A toothed pulley must turn the wave generator of a strain wave gear, at up to 533 rpm and 1.25 Nm, in a dry hall. From the inner end of the line, a 6 × 13 × 5 bearing occupies 0 to 5 mm, the generator (bore 8 mm with a flat 3.5 mm from its axis) 23 to 35 mm, a 10 × 19 × 5 bearing 36 to 41 mm and a 10 mm shaft seal 42 to 46 mm. The pulley, with the same bore and flat, starts at 46.5 mm, and its web ends at 50 mm. Generator and pulley may not creep along the axis, and both must come off for service. The yearly need is one.

Five bought items in a row set most of the diameters; what remains is how to hold two of them axially. The piece is turned from 303 stainless, which needs no coating under the seal.

The generator slides on from the inner end against a Ø12.4 collar, 1 mm wide, which also spaces it from the larger bearing. A clip in a Ø6 groove holds its other side. The groove lies beyond the generator, so no drive torque crosses it.

The pulley sits against the shoulder of the 10 mm journal. The shaft stops 0.3 mm short of the pulley's web, so a washer and an M4 screw in the end clamp the pulley and not the shaft. One flat at each seat carries the torque. At the pulley seat, with the M4 hole in it, 1.25 Nm gives about 13.5 MPa of shear before the flat is counted.

The model, in CadQuery:

```python
"""Pitch shaft. The wave generator sits on one flat, between the collar and a clip. The inner end is at z = 66, and z rises toward the pulley."""

import cadquery as cq

PITCH = {2: 0.4, 2.5: 0.45, 3: 0.5, 4: 0.7, 5: 0.8, 6: 1, 8: 1.25}
B6800 = (10, 19, 5)
B686 = (6, 13, 5)
PLAY = 0.04  # comes off shafts and spigots that run or slip
SNUG = 0.01  # is added to shafts under a bearing's inner ring
HUB_Z = -28
SPLINE_Z = (-62, -52)
WAVE_Z = (SPLINE_Z[0] + 1, SPLINE_Z[1] + 3)
ROTOR_D = 8
ROTOR_FLAT = 3.5
CLAMP_GAP = 0.3
TRUNNION_END, TRUNNION_TIP = 68, 71
PITCH_SET_Z = TRUNNION_END + HUB_Z
PITCH_SPLINE_Z, PITCH_WAVE_Z = ([PITCH_SET_Z - z for z in span[::-1]] for span in (SPLINE_Z, WAVE_Z))
PULLEY_Z = (112.5, 120.5)
PULLEY_WEB = 116

PILOT_BEARING_Z = TRUNNION_TIP - B686[2]
WAVE_CLIP_Z = (PITCH_WAVE_Z[0] - 0.75, PITCH_WAVE_Z[0])
CHAMFER = 0.3

small, end, seat, top = (B686[0] + SNUG / 2) / 2, (ROTOR_D - PLAY) / 2, (B6800[0] + SNUG) / 2, PULLEY_WEB - CLAMP_GAP

# Half the turned section, as (radius, height)
profile = [
    (0, PILOT_BEARING_Z),
    (small - CHAMFER, PILOT_BEARING_Z),
    (small, PILOT_BEARING_Z + CHAMFER),
    (small, TRUNNION_TIP),
    (end - CHAMFER, TRUNNION_TIP),
    (end, TRUNNION_TIP + CHAMFER),
    (end, WAVE_CLIP_Z[0]),
    (3, WAVE_CLIP_Z[0]),
    (3, WAVE_CLIP_Z[1]),
    (end, WAVE_CLIP_Z[1]),
    (end, PITCH_WAVE_Z[1]),
    (6.2, PITCH_WAVE_Z[1]),
    (6.2, PITCH_SPLINE_Z[1]),
    (seat, PITCH_SPLINE_Z[1]),
    (seat, PULLEY_Z[0] - CHAMFER),
    (seat - CHAMFER, PULLEY_Z[0]),
    (end, PULLEY_Z[0]),
    (end, top - CHAMFER),
    (end - CHAMFER, top),
    (0, top),
]
part = cq.Workplane("XZ").polyline(profile).close().revolve(360, (0, 0), (0, 1))

# Flats for the wave generator and the pulley
for low, high in ((TRUNNION_TIP, PITCH_WAVE_Z[1]), (PULLEY_Z[0], top)):
    part = part.cut(
        cq.Workplane("XY", origin=(ROTOR_FLAT, 0, low)).box(6 - ROTOR_FLAT, 12, high - low, centered=(False, True, False))
    )

# M4 thread in the pulley end; under it the drill goes on
part = part.faces(">Z").workplane(origin=(0, 0, top)).hole(4, 10)
part = part.faces(">Z").workplane(origin=(0, 0, top)).hole(4 - PITCH[4], 10 + 2.5 * PITCH[4])

result = part
```
